- Carries four motor-drive boards in a closed bay and takes their heat to an air duct above. Datum: bay floor, under the boards' centre; x across, y fore and aft, z up.
- Boards: 56 x 32 mm, upright, two a side, centred at z 18.5 and 51.5. Each has two M2 holes at y ±24.5 and a 42 x 14 x 3 mm thermal pad, to be squeezed to 2.5 mm.
- Heat: about 1.5 W a board in hover.
- Floor: 2.4 mm thick, with M2 screws from below at y -15.5 and +6. Two raised strips, 8 mm wide and 2 mm high, cross it at y -6 and +18.
- Duct floor: top at z 71, with a slot 8 x 54 mm through which the part is lowered. A foam strip 1.6 mm wide round the slot is to be squeezed from 1 to 0.7 mm.
- Duct: air flows along y; other fins hang down to z 85.4, and leads pass at x ±16.
- 20,000 a year.

Heat has to climb from the boards into the duct, so the part is a 2.5 mm upright spine with fins on top. I die-cast it in A380. Bosses, feet and fins all point sideways, so two die halves form everything and only the M2 threads are cut afterwards. Without draft, the spine's edges, the bosses, the feet, the neck under the flange and the flange's underside would drag in the die, so they have 1°, all but the feet's soles, which shrink clear of it. The flange's underside sinks toward the spine from its edge at x ±5.6. The foam's gap is 0.7 mm at that edge, 0.67 mm along the slot's sides and 0.6 mm at the middle of the slot's ends. There the foam is squeezed by 40% instead of 30%, so it presses harder and still seals.

The boards screw to both sides of shared bosses. Their faces are 7.5 mm apart, which squeezes the pads to 2.5 mm and still passes the 8 mm slot. Above the slot an 11.2 mm wide flange presses the foam to between 0.6 and 0.7 mm.

Three fins a side run with the air and reach 13.5 mm from the middle, clear of the leads. The top one ends 2.5 mm under the fins above.

The spine's section is 2.5 x 53.6 = 134 mm². With 6 W in all, the lower boards sit roughly 17 K above the flange. That is the price of stacking them, and must be tested in hot air.

CAD program (FreeCAD, mm):

```python
"""Drive heat sink. Carries the four drive boards in the shut bay, and leads their heat up through the shelf, which is the duct's floor.
The brief's datum lies at x 0, y -56, z -100 here."""

import math
import FreeCAD as App
import Part
from FreeCAD import Vector

DRAFT = 1
DIE_DRAFT = 2.5
STRIP_W = 1.6
STRIP_GAP = 0.7
SHELF_Z = -28.8
FLOOR_Z = -100
DRIVE_HOLES = [(-24.5, 0), (24.5, 0)]
DRIVE_X = 3.75
DRIVE_AT = [(-56, -81.5), (-56, -48.5)]
SPINE_T, SPINE_Y, SINK_BOSS, SINK_FEET, SINK_SLOT, SINK_SEAT = 2.5, (-82.8, -29.2), 4.5, (-71.5, -50), (8, -83, -29), SHELF_Z - 0.2
SINK_FINS, SINK_REACH = (-22.7, -18.3), 13.5
FIN_ROOT = 2.4


def outline(y0, y1, z0, z1, x, grow=0.0):
    """A rectangle across the x axis, moved outward by grow."""
    y0, y1, z0, z1 = y0 - grow, y1 + grow, z0 - grow, z1 + grow
    return Part.makePolygon([Vector(x, y0, z0), Vector(x, y1, z0), Vector(x, y1, z1), Vector(x, y0, z1), Vector(x, y0, z0)])


def prism(y0, y1, z0, z1, start, end, draft, grow=0.0):
    """An outline drawn at x start and carried to x end, narrowing by the draft."""
    first = outline(y0, y1, z0, z1, start, grow)
    last = outline(y0, y1, z0, z1, end, grow - abs(end - start) * math.tan(math.radians(draft)))
    return Part.makeLoft([first, last], True, True)


def peg(d, start, end, centre, draft):
    """A round boss of diameter d at x start, narrowing by the draft toward x end."""
    length = end - start
    return Part.makeCone(d / 2, d / 2 - length * math.tan(math.radians(draft)), length, Vector(start, *centre), Vector(1, 0, 0))


def drill_hole(d, depth, at):
    """A blind hole going up from at, ending in the drill's point."""
    shank = Part.makeCylinder(d / 2, depth + 3, at - Vector(0, 0, 3))
    point = Part.makeCone(d / 2, 0, 0.3 * d, at + Vector(0, 0, depth))
    return shank.fuse(point)


SINK_BOSSES = [(y + u, z + v) for y, z in DRIVE_AT for u, v in DRIVE_HOLES]
SINK_FOOT_TAP = 5.4


def sink_casting():
    (wide, front, rear), low = SINK_SLOT, SINK_SEAT + STRIP_GAP
    head, flange = (front - STRIP_W, rear + STRIP_W), wide / 2 + STRIP_W
    # All narrows from the parting plane at x 0, but for the feet's flat soles; bosses and neck keep just inside the spine's edges
    spine = prism(*SPINE_Y, FLOOR_Z + 2.4, SINK_FINS[-1], 0, SPINE_T / 2, DRAFT)
    parts = [peg(SINK_BOSS, 0, DRIVE_X, c, DRAFT) for c in SINK_BOSSES]
    above_floor = Part.makeBox(2.2, SPINE_Y[1] - SPINE_Y[0], 8, Vector(0, SPINE_Y[0], FLOOR_Z))
    parts += [prism(y - 2.3, y + 2.3, FLOOR_Z - 1, FLOOR_Z + 7, 0, 2.2, DRAFT).common(above_floor) for y in SINK_FEET]
    # A neck stands with play in the mouth of the shelf's slot, and the flange over it presses the seal; the fins stand in the duct's air
    parts.append(prism(*SPINE_Y, low - 1.7, low + 1, 0, wide / 2 - 0.6, DRAFT, -0.1))
    # The flange's underside is drawn at its outer edge, and sinks toward the spine
    underside = prism(*head, low, low + FIN_ROOT, flange, 0, -DRAFT)
    parts.append(underside.common(prism(*head, low - 1, low + FIN_ROOT, 0, flange, DIE_DRAFT)))
    parts += [prism(*head, z - FIN_ROOT / 2, z + FIN_ROOT / 2, 0, SINK_REACH, DIE_DRAFT) for z in SINK_FINS]
    parts.append(prism(head[0] + 0.3, head[1] - 0.3, low, low + FIN_ROOT - 0.3, flange, SINK_REACH, DIE_DRAFT))
    half = spine.multiFuse(parts).removeSplitter()
    return half.fuse(half.mirror(Vector(0, 0, 0), Vector(1, 0, 0))).removeSplitter()


holes = [Part.makeCylinder(1, 10, Vector(-5, y, z), Vector(1, 0, 0)) for y, z in SINK_BOSSES]
holes += [drill_hole(2, SINK_FOOT_TAP, Vector(0, y, FLOOR_Z)) for y in SINK_FEET]
sink = sink_casting().cut(holes).removeSplitter()

result = sink
Part.show(result)
```
